Design the stem between a pipette's button and its metering spindle. It passes on the thumb's push, up to 35 N, and the setting torque, up to 350 N mm at the end stops.

Heights are from the spindle's shoulder, on which the stem stands.
- The spindle ends in a 3.2 mm square, 7.4 mm long, with an M2 thread for a screw and a 6 mm washer.
- A ring from 6.1 to 14.1, bored 10.2 mm, guides the stem.
- The stop is a floor at −2.2 with an 8 mm hole, inside a 10.2 mm bore. The stem must land on it after exactly 8 mm of travel, while its foot passes through the hole.
- These heights hold at the highest setting, 20 µL. Turned down, the stem sinks with the spindle until its foot lands, 7.4 mm lower, on the spindle's nut, which is bored 5 mm. That is the lower end stop.
- The button's cap has a 13.7 mm recess from 28.3 to 34.5. Two lugs at its mouth snap under an edge at 29.4, reaching in to 6.45 mm from the axis. A 1.2 mm rib, 1.8 mm deep, crosses its ceiling.

50,000 a year, wiped with ethanol.

Accuracy hangs on one face here: the shoulder that meets the stop. It must be 8 mm above the floor, so it sits at 5.8 mm. Below it the foot is 7 mm thick and passes the 8 mm hole. Its end overlaps the rim of the nut's bore by 0.9 mm all round, to stop the dial. The shoulder bears on about 20.6 mm², so 35 N gives 1.7 MPa.

I mould the stem in ABS, which holds its size well. The shank is 10 mm with no draft, leaving 0.2 mm of play in the guide over the whole stroke. Two slides form it.

The square socket is 3.15 mm, a light press on the spindle, so the two turn as one. The stem's only lost motion in setting is at the cap: its rib has 0.25 mm of play in the slot, so the button turns about 2° before the stem follows. The spindle's position doesn't depend on it. Its floor is 7.6 mm thick, 0.2 mm more than the square is long, so the screw clamps the stem and not the spindle's end. The stem is hollow above, for the screwdriver and for even walls.

The head is 13.6 mm, with an edge for the cap's lugs and a 1.45 mm slot for its rib. A flat on the head hides the gate.

The part in build123d (millimetres):

```python
"""Stem."""

from build123d import *

DRAFT = 0.01
PITCH, STROKE, BLOW_OUT, TURNS, SPARE_TURN = 0.4, 8, 2, 18, 0.5
SQUARE = 3.2
SPIGOT_L = 7.4
SETTING, OVERRUN = TURNS * PITCH, SPARE_TURN * PITCH  # the spindle turns on past 20 and 2 µL to its end stops
LEDGE = 89
LEDGE_T = 2
STEM_D, HEAD_D, HEAD, HEAD_H = 10, 13.6, 125.8, 5.1
SLEEVE_FLOOR = 1.2
STEM_FLAT = 6.2
SLEEVE = LEDGE + LEDGE_T + BLOW_OUT
STEM = LEDGE + SETTING + OVERRUN
STEM_FLOOR = SPIGOT_L + 0.2  # the screw clamps the stem on the spindle's shoulder


def outline(*points, on=Plane.XZ):
    """A face through points: (r, z) of a round piece, or a side view."""
    with BuildSketch(on) as sketch:
        with BuildLine():
            Polyline(*points, close=True)
        make_face()
    return sketch.sketch


shoulder, head = SLEEVE + SLEEVE_FLOOR + STROKE - STEM, HEAD - STEM
top = head + HEAD_H
with BuildPart() as stem:
    revolve(outline((0, 0), (3.42, 0), (3.5, shoulder), (STEM_D / 2 - 0.25, shoulder), (STEM_D / 2, shoulder + 0.25), (STEM_D / 2, head - 2.5), (6.25, head - 1.7), (6.3, head), (HEAD_D / 2, head),
                    (HEAD_D / 2 - 0.06, top - 0.7), (HEAD_D / 2 - 0.45, top), (4.45, top), (4.35, head), (3.68, head - 2.5), (3.45, STEM_FLOOR), (0, STEM_FLOOR)), Axis.Z)
    with BuildSketch():  # socket, tight on the spindle's square
        RectangleRounded(SQUARE - 0.05, SQUARE - 0.05, 0.1)
    extrude(amount=STEM_FLOOR, mode=Mode.SUBTRACT)
    with Locations((0, 0, top)):  # slot for the cap's rib
        Box(HEAD_D + 1, 1.45, 4, mode=Mode.SUBTRACT)
    flat = outline((STEM_FLAT, head), (HEAD_D, head), (HEAD_D, top), (STEM_FLAT - DRAFT * HEAD_H, top))  # for the gate, inside the cap
    extrude(flat, amount=HEAD_D / 2, both=True, mode=Mode.SUBTRACT)

result = stem.part
```
